- Spaces the balls on one side of a vertical linear guide that focuses a microscope head.
- Datum: lower end of the moving slide, heights along it.
- Balls: eight, picked from 4.98 to 5.03 mm. They roll between hard wires in facing grooves, each about 7 mm wide.
- Slide and column have flat side faces 1 mm apart, and the ball centres lie midway between them.
- The slide's wires have their full diameter from 7.5 to 172.5 mm.
- Slide travel is up to 92 mm. The balls move half as far, so they shift 46 mm along the slide.
- A fixed 2.5 mm pin stands out of the slide at 89 mm and can limit creep.
- Load on the guide: a tilting moment of 6.8 N m, carried by the balls, which should stand far apart.
- Balls are greased in and fed from the column's top.
- 6,000 a year, for two sides.

Between the slide and the column there is only 1 mm, so the cage is a flat strip 0.5 mm thick with 0.25 mm free on each face. Stamping brass sheet makes outline, pockets and slot together. At 8 mm wide it overlaps the 7 mm grooves and can't drop into them.

The wires offer 165 mm, and the balls shift 46 mm along them, which leaves 119 mm. The outer balls are 114 mm apart. I put four at each end, at 7 mm pitch, with group centres 93 mm apart. The moment then gives 6,800 / 93 = 73 N, or about 9 N on each of the eight balls that share it on both sides.

Pockets are 5.2 mm, so the largest ball turns freely and grease can hold it while the cage is fed in. They leave 1.8 mm of brass between balls.

The middle, free of balls, has a 2.9 mm slot for the pin. The pin moves 23 mm each way from the centre, and the slot allows about 1.2 mm more before it stops a creeping cage.

The part in CadQuery (millimetres):

```python
"""Ball cage, lying flat: X points up the slide, and the origin is the cage's middle.

With the slide at the top of its travel, that is 66 mm above the slide's lower end.
"""

import cadquery as cq

deck_z = 40
column_h = 287
stop_lowest_z = 55
slide_l = 180
slide_z = deck_z + column_h - slide_l
stroke_most = slide_z - stop_lowest_z
ball_d = 5
cage_l = 124
cage_w = 8
cage_t = 0.5
cage_pin_d = 2.5
ball_zs = [s * (36 + 7 * k) for s in (-1, 1) for k in range(4)]
cage_slot = cage_pin_d + 0.4
cage_travel = stroke_most / 2 + 2
ball_pocket = ball_d + 0.2

result = (
    cq.Workplane("XY")
    .box(cage_l, cage_w, cage_t, centered=(True, True, False))
    .edges("|Z")
    .fillet(1)
    .faces(">Z")
    .workplane(origin=(0, 0, 0))
    .slot2D(cage_travel + cage_slot, cage_slot)
    .cutThruAll()
    .pushPoints([(z, 0) for z in ball_zs])
    .hole(ball_pocket)
)
```
